A window cleaning robot needs its side wall, which is also what the user holds it by. Datum: glass z=0, body centre x=y=0, mm.

- Meets the base at z=19 on a bowed oblong, 266 long and 134.6 wide.
- Carries a top cover 255 long, 95 wide at its waist. The cover's underside is at z=69.6 in the middle and falls to the ends on a 1,350 radius.
- Base pillars end at z=55 under (119,25), (86,-46), (46,-43), (-119,-25), (-97,46), (-46,43). Cover bosses, Ø6.1 at the tip, come down to z=57 there and at (56,45), (-56,-45). Screws come from below.
- One hand lifts 1.2 kg by the waist.
- 2.5 l/s of fan air leaves through both long sides, near x=0.
- A soft spray spout, mouth Ø12.6, presses on the +x end at z=32.
- A 5 mm rope leaves the -x end at z=22.5. Its pin ends at y=±10, x=-126.8, and must not creep out.
- Outdoors, wet; 60,000 a year.

One ABS moulding with a 2 mm wall does the work of wall, handle and air outlet. The wall leans inward all the way from foot to top, so it draws off its core in one direction.

At the waist each side has a scoop about 16 mm deep. Its back wall runs in some 4 mm under the cover's edge, which gives the fingers something to hook under. The outlets sit in the same scoops: 48 slanted slots a side, 1.3 mm wide. Together they open about 510 mm², so the air leaves at only 5 m/s. The slots and the 13 mm spray opening need slides in the tool.

A ledge under the cover carries its rim. Eight cups with 2 mm floors take the cover's bosses; six of them rest on the pillars, so one screw clamps pillar, shell and cover. Inside the rope opening two ribs stand about half a millimetre beyond the pin's ends and trap it.

CAD program (CadQuery, mm):

```python
"""Side shell."""

import math
import cadquery as cq

WALL = 2.0
DRAFT = 1.0
BORE_DRAFT = 0.6
BOSS_D = 6.2
CLEAR_D = 3.3
HEIGHT, CROWN_R = 72.0, 1350.0
FLOOR_Z = 17.0  # underside of the chassis
FLOOR_TOP = FLOOR_Z + WALL
FOOT = [(133, 0), (132.6, 15), (131, 29), (126, 42.5), (117.5, 52.6), (107, 60.2), (95, 64.5), (80, 66.1),
        (66, 66.7), (54, 67.1), (42, 67.2), (28, 67.3), (14, 67.3), (0, 67.3)]
TOP = [(127.5, 0), (127.1, 13), (125.7, 26), (122, 37.5), (115, 46.7), (105.5, 53), (94.5, 56.1), (80, 57.3),
       (66, 56.4), (54, 54), (42, 51.2), (28, 49.1), (14, 47.9), (0, 47.5)]
SIDE = [(1.1, 2.1, 4.1, 5.8, 42), (1.2, 2.2, 4.3, 6.1, 42), (1.3, 2.3, 4.5, 6.4, 42), (1.4, 2.5, 4.7, 6.7, 42),
        (1.5, 2.5, 4.7, 6.7, 42), (1.7, 2.9, 5.3, 7.7, 42), (2.0, 3.3, 5.8, 8.7, 42), (2.1, 3.4, 5.9, 9.1, 42),
        (2.2, 3.5, 7.2, 10.7, 41), (2.4, 5.0, 10.6, 13.7, 38.6), (2.6, 8.4, 15.2, 17.6, 37.8),
        (2.6, 14.0, 19.4, 21.1, 39.5), (2.6, 17.6, 21.6, 23.1, 40.6), (2.6, 18.8, 22.3, 23.8, 41)]
SHOULDER_Z, MID_Z, BLEND = 35.0, 53.0, 2.0
FLANGE_W = 4.5  # the shell's ledge under the cover
COVER_T = 2.4
VENT_PITCH, VENT_COLUMNS, VENT_ROWS, VENT_Z = 5.65, 16, 3, 46.0
VENT_L, VENT_W, VENT_SLANT = 4.7, 1.3, 45
ROPE_W, ROPE_H = 12.0, 12.0
ROPE_PIN_X = -126.8
ROPE_PIN_Z = 22.5
ROPE_KEEPER_Y = 11.0  # two ribs that trap the rope pin
PILLARS = [(119, 25), (86, -46), (46, -43), (-119, -25), (-97, 46), (-46, 43)]
COVER_SCREWS = [(56, 45), (-56, -45)]
PILLAR_TOP = 55.0
CUP_D = 10.6
CUP_FLOOR = PILLAR_TOP + WALL
MOUTH_D = 12.6
MOUTH_Z = 32.0
ATOMISER_X = 125.1


def slope(angle):
    return math.tan(math.radians(angle))


def posts(points, d, root, tip, draft=BORE_DRAFT):
    """Bosses or core pins of diameter d at their root, narrowing to their tip."""
    return (
        cq.Workplane("XY", origin=(0, 0, root))
        .pushPoints(points)
        .circle(d / 2)
        .extrude(tip - root, taper=draft)
    )


def crown(x):
    return HEIGHT - CROWN_R + math.sqrt(CROWN_R ** 2 - x ** 2)


def under_crown(drop, reach=200.0):
    """All that lies more than drop below the top of the cover."""
    return (
        cq.Workplane("XZ", origin=(0, reach, 0))
        .moveTo(-reach, crown(-reach) - drop)
        .threePointArc((0, crown(0) - drop), (reach, crown(reach) - drop))
        .lineTo(reach, -50)
        .lineTo(-reach, -50)
        .close()
        .extrude(2 * reach)
    )


def all_round(quarter):
    """The stations of a whole outline from those of a quarter."""
    half = [cq.Vector(p) for p in quarter]
    half += [cq.Vector(-p.x, p.y, p.z) for p in half[-2::-1]]
    return half + [cq.Vector(p.x, -p.y, p.z) for p in half[-2:0:-1]]


def loop(points):
    edge = cq.Edge.makeSpline(points, periodic=True, parameters=list(range(len(points) + 1)))
    return cq.Wire.assembleEdges([edge])


def outline(quarter, inset=0.0, z=0.0):
    """A closed curve, drawn in by inset, at height z."""
    points = all_round(quarter)
    drawn = []
    for before, p, after in zip(points[-1:] + points, points, points[1:] + points[:1]):
        way = (after - before).normalized()
        drawn.append(cq.Vector(p.x - way.y * inset, p.y + way.x * inset, z))
    return loop(drawn)


def slab(quarter, inset, low, high):
    solid = cq.Solid.extrudeLinear(outline(quarter, inset, low), [], cq.Vector(0, 0, high - low))
    return cq.Workplane(obj=solid)


def wall_point(k, inset, z):
    foot = cq.Vector(FOOT[k])
    return foot + (cq.Vector(TOP[k]) - foot).normalized() * inset + cq.Vector(0, 0, z)


NECK = [wall_point(k, row[3], 0).toTuple()[:2] for k, row in enumerate(SIDE)]


def wall_line(k):
    """The side wall at one station, in bands from under the foot to over the neck: skirt, shoulder, floor of the grip, cove, upper wall."""
    *insets, back_z = SIDE[k]
    heights = (SHOULDER_Z, back_z, MID_Z, crown(NECK[k][0]) - COVER_T)
    foot = wall_point(k, 0, FLOOR_TOP)
    shoulder, back, mid, neck = [wall_point(k, inset, z) for inset, z in zip(insets, heights)]
    at = lambda a, b, z: a + (b - a) * ((z - a.z) / (b.z - a.z))
    along = (back - shoulder).normalized() * BLEND
    skirt_top, cove_top = at(foot, shoulder, SHOULDER_Z - BLEND), back + (mid - back).normalized() * BLEND
    bands = [(at(foot, shoulder, FLOOR_Z), skirt_top), (skirt_top, shoulder, shoulder + along), (shoulder + along, back - along),
             (back - along, back, cove_top), (cove_top, mid, at(mid, neck, HEIGHT))]
    return [band if len(band) == 2 else (band[0], (band[0] + band[1] * 2 + band[2]) * 0.25, band[2]) for band in bands], bands


def skin(depth=0.0):
    """The body inside the side wall's outer face, or inside the face that lies depth under it."""
    lines = [wall_line(k) for k in range(len(FOOT))]
    faces, edge = [], None
    for b in range(len(lines[0][0])):
        rings, guides = [[all_round(level) for level in zip(*[line[kind][b] for line in lines])] for kind in (0, 1)]
        sections = []
        for j, ring in enumerate(rings):
            points = []
            for i, p in enumerate(ring):
                rise = guides[min(j + 1, len(rings) - 1)][i] - guides[max(j - 1, 0)][i]
                out = (ring[(i + 1) % len(ring)] - ring[i - 1]).cross(rise).normalized()
                if abs(p.z - FLOOR_Z) < 0.01 or abs(p.z - HEIGHT) < 0.01:
                    out = cq.Vector(out.x, out.y, 0) * (1 / (1 - out.z ** 2))
                points.append(p - out * depth)
            sections.append(loop(points))
        faces += [face for face in cq.Solid.makeLoft(sections).Faces() if face.geomType() != "PLANE"]
        edge = edge or sections[0]
    ends = [cq.Face.makeFromWires(edge), cq.Face.makeFromWires(sections[-1])]
    return cq.Workplane(obj=cq.Solid.makeSolid(cq.Shell.makeShell([ends[0], *faces, ends[1]])))


def vents(body):
    """The slots of both grips, slanted left and right in turn."""
    slots = []
    for row in range(VENT_ROWS):
        for column in range(VENT_COLUMNS // 2):
            x, z = (column + 0.5) * VENT_PITCH, VENT_Z + row * VENT_PITCH
            inside = cq.Edge.makeLine(cq.Vector(x, 0, z), cq.Vector(x, 100, z)).intersect(body.val())
            wall_y = max(v.Y for v in inside.Vertices())
            slot = (
                cq.Workplane("XZ", origin=(0, wall_y + WALL, 0))
                .center(x, z)
                .slot2D(VENT_L, VENT_W, VENT_SLANT * (1 if (row + column) % 2 else -1))
                .extrude(3 * WALL, taper=BORE_DRAFT)
                .val()
            )
            slots += [slot, slot.mirror("YZ")]
    slots += [slot.mirror("XZ") for slot in slots]
    return cq.Workplane("XY").newObject(slots)


def cup_tab(at, width):
    """The tongue that ties a screw cup to the shell's ledge."""
    way = cq.Vector(at[0] - max(-85, min(85, at[0])), at[1]).normalized()
    return (
        cq.Workplane("XY", origin=(at[0] + way.x * 6, at[1] + way.y * 6, PILLAR_TOP))
        .slot2D(12 + width, width, math.degrees(math.atan2(way.y, way.x)))
        .extrude(HEIGHT + 1 - PILLAR_TOP)
    )


cups = PILLARS + COVER_SCREWS

opening = slab(NECK, FLANGE_W, CUP_FLOOR, HEIGHT)
for cup in cups:
    opening = opening.cut(cup_tab(cup, CUP_D + 1))
opening = opening.cut(under_crown(COVER_T + WALL + 0.5))

keeper_tip = ROPE_PIN_Z - 2.5
keeper_w = 1.4 + (HEIGHT - keeper_tip) * slope(BORE_DRAFT)
keepers = (
    cq.Workplane("XY", origin=(0, 0, HEIGHT))
    .pushPoints([(ROPE_PIN_X - 4, ROPE_KEEPER_Y), (ROPE_PIN_X - 4, -ROPE_KEEPER_Y)])
    .slot2D(8 + keeper_w, keeper_w)
    .extrude(keeper_tip - HEIGHT, taper=BORE_DRAFT)
)
room = (
    skin(WALL)
    .intersect(under_crown(COVER_T + WALL))
    .cut(posts(cups, CUP_D, HEIGHT, PILLAR_TOP, DRAFT))
    .cut(keepers)
)

nozzle_opening = (
    cq.Workplane("YZ", origin=(ATOMISER_X, 0, MOUTH_Z))
    .circle(MOUTH_D / 2 + 0.2)
    .extrude(12)
)

window_low, window_high = FLOOR_TOP - 1, FLOOR_TOP + ROPE_H
window_top = ROPE_W / 2 - (ROPE_H + 1) / slope(87)
window = (
    cq.Workplane("YZ", origin=(ROPE_PIN_X, 0, 0))
    .polyline([(-ROPE_W / 2, window_low), (ROPE_W / 2, window_low), (window_top, window_high), (-window_top, window_high)])
    .close()
    .extrude(-10)
    .edges("|X and >Z")
    .fillet(3)
)

body = skin()
shell = (
    body
    .intersect(under_crown(COVER_T))
    .intersect(cq.Workplane("XY", origin=(0, 0, FLOOR_TOP)).rect(400, 200).extrude(HEIGHT))
    .cut(room)
    .cut(opening)
    .cut(posts(cups, BOSS_D + 0.9, HEIGHT, CUP_FLOOR, DRAFT))
    .cut(posts(cups, CLEAR_D, CUP_FLOOR, PILLAR_TOP, 0))
    .cut(vents(body))
    .cut(nozzle_opening)
    .cut(window)
)

result = shell
```
